This panel closes the front of a tracked sprayer's hull, guards the engine behind it and lets in about 0.1 m³/s of cooling air. Measured from the ground below the middle of the road wheels, it joins the 3 mm floor 590 mm ahead, with the underside at 156 mm, and fits between 3 mm side plates 714 mm apart. The cover's lip stands behind its top, 869 mm ahead, and is held there by four M6 screws at a height of 475 mm, 100 and 300 mm to each side of the middle. Prunings, windfalls and banks strike it; 100 a year.

One 3 mm sheet of S235, folded three times, covers the front from floor to cover without a weld across it. The top is upright, so that the cover's lip lies flat behind it. Below 428 mm the sheet slopes back to 185 mm and then runs out gently into the floor, so a bank slides under it.

The air enters through the long slope: two rows of 21 slots, each 78 × 20 mm. They open 620 cm², so 0.1 m³/s passes at 1.6 m/s and pulls in few leaves. A 20 mm slot keeps apples out. Webs of 12.5 mm between the slots and 15 mm between the rows hold the grille together.

Four 8 mm holes give the M6 screws room to find their nuts. A row of five 9 mm holes lies below them. Laser and press brake make all of it without tooling, which suits 100 a year.

CAD program (build123d, mm):

```python
"""Nose."""

import math
from build123d import *

hull_x = 360
hull_t = 3
bend_r = 3
inner_x = hull_x - hull_t
floor_z = 156
deck_z = 492
nose_y = -872
floor_y = -590
nose_line = [(nose_y, deck_z), (nose_y, 428), (-745, 185), (-620, floor_z), (floor_y, floor_z)]
nose_slots, nose_slot_pitch, nose_slot, nose_slot_rows = 21, 32.5, (78, 20), (67, 160)
nose_hole_pitch, nose_hole_z = 158, 445
cover_screw_z = 475
nose_screw_xs = (-300, -100, 100, 300)
CUT = Mode.SUBTRACT


def circles(places, d, plane=Plane.XY):
    with BuildSketch(plane) as sketch:
        with Locations(*[tuple(p) for p in places]):
            Circle(d / 2)
    return sketch.sketch


def slots(places, length, width, plane=Plane.XY, turn=0):
    with BuildSketch(plane) as sketch:
        with Locations(*places):
            SlotOverall(length, width, rotation=turn)
    return sketch.sketch


def pierce(sketch, reach=30):
    extrude(sketch, amount=reach, both=True, mode=CUT)


def normal_of(facet):
    corners = [Vector(p) for p in facet]
    return sum((a.cross(b) for a, b in zip(corners, corners[1:] + corners[:1])), Vector()).normalized()


def shared_edge(a, b, facet):
    """The stretch of the edge a-b, as two distances from a, along which another facet joins it."""
    way, corners = (b - a).normalized(), [Vector(p) for p in facet]
    for p, q in zip(corners, corners[1:] + corners[:1]):
        low, high = max(0, (q - a).dot(way)), min((b - a).length, (p - a).dot(way))
        if max((p - a).cross(way).length, (q - a).cross(way).length) < 0.01 and high - low > 1:
            return low, high


def inset(corners, backs, normal):
    """The corners of a facet whose edges are each set back by a distance."""
    ways = [(b - a).normalized() for a, b in zip(corners, corners[1:] + corners[:1])]
    starts = [a + normal.cross(way) * back for a, way, back in zip(corners, ways, backs)]
    return [starts[k - 1] + ways[k - 1] * ((starts[k] - starts[k - 1]).cross(ways[k]).dot(normal) / ways[k - 1].cross(ways[k]).dot(normal)) for k in range(len(corners))]


def fold(facets, t, radius, beside=()):
    """Folded sheet behind facets (corners anticlockwise, seen from outside), bent where two meet, and ending corner to corner with those beside it."""
    flats, bends = [], {}
    for i, facet in enumerate(facets):
        corners, normal, backs, joined = [Vector(p) for p in facet], normal_of(facet), [], []
        for k, (a, b) in enumerate(zip(corners, corners[1:] + corners[:1])):
            backs.append(0)
            for j, other in enumerate([*facets, *beside]):
                if j != i and shared_edge(a, b, other):
                    angle = normal.get_angle(normal_of(other))
                    convex = normal.cross(normal_of(other)).dot(b - a) > 0
                    backs[k] = math.tan(math.radians(angle / 2)) * (t + 0.1 if j >= len(facets) else radius + t * convex)
                    if j < len(facets):
                        joined.append((k, j, angle, convex))
        flat = inset(corners, backs, normal)
        flats.append(Face(Wire.make_polygon(flat)))
        for k, j, angle, convex in joined:
            bends.setdefault(frozenset((i, j)), []).append((flat[k], flat[(k + 1) % len(flat)], normal, angle, convex))
    for face, facet in zip(flats, facets):
        extrude(face, amount=t, dir=-normal_of(facet))
    for (a, b, normal, angle, convex), (p, q, *_) in bends.values():
        way = (b - a).normalized()
        start, end = a + way * max(0, (q - a).dot(way)), a + way * min((b - a).length, (p - a).dot(way))
        section = Face(Wire.make_polygon([start, end, end - normal * t, start - normal * t]))
        add(Solid.revolve(section, angle, Axis(start - normal * (radius + t), way) if convex else Axis(start + normal * radius, -way)))


def strip(line, x0, x1):
    """Facets along a line of (y, z), from x0 to x1; the outside lies to the right of the line's run."""
    return [[(x0, *a), (x0, *b), (x1, *b), (x1, *a)] for a, b in zip(line, line[1:])]


slope = Vector(0, *nose_line[2]) - Vector(0, *nose_line[1])
grille = Plane((0, *nose_line[1]), x_dir=(1, 0, 0), z_dir=Vector(1, 0, 0).cross(slope))
front = Plane.XZ.offset(-nose_y)
with BuildPart() as nose:
    fold(strip(nose_line, -inner_x, inner_x), hull_t, bend_r)
    pierce(slots([((k - nose_slots // 2) * nose_slot_pitch, v) for k in range(nose_slots) for v in nose_slot_rows], *nose_slot, grille, 90), 5)
    pierce(circles([(k * nose_hole_pitch, nose_hole_z) for k in range(-2, 3)], 9, front), 5)
    pierce(circles([(x, cover_screw_z) for x in nose_screw_xs], 8, front), 5)

result = nose.part
```
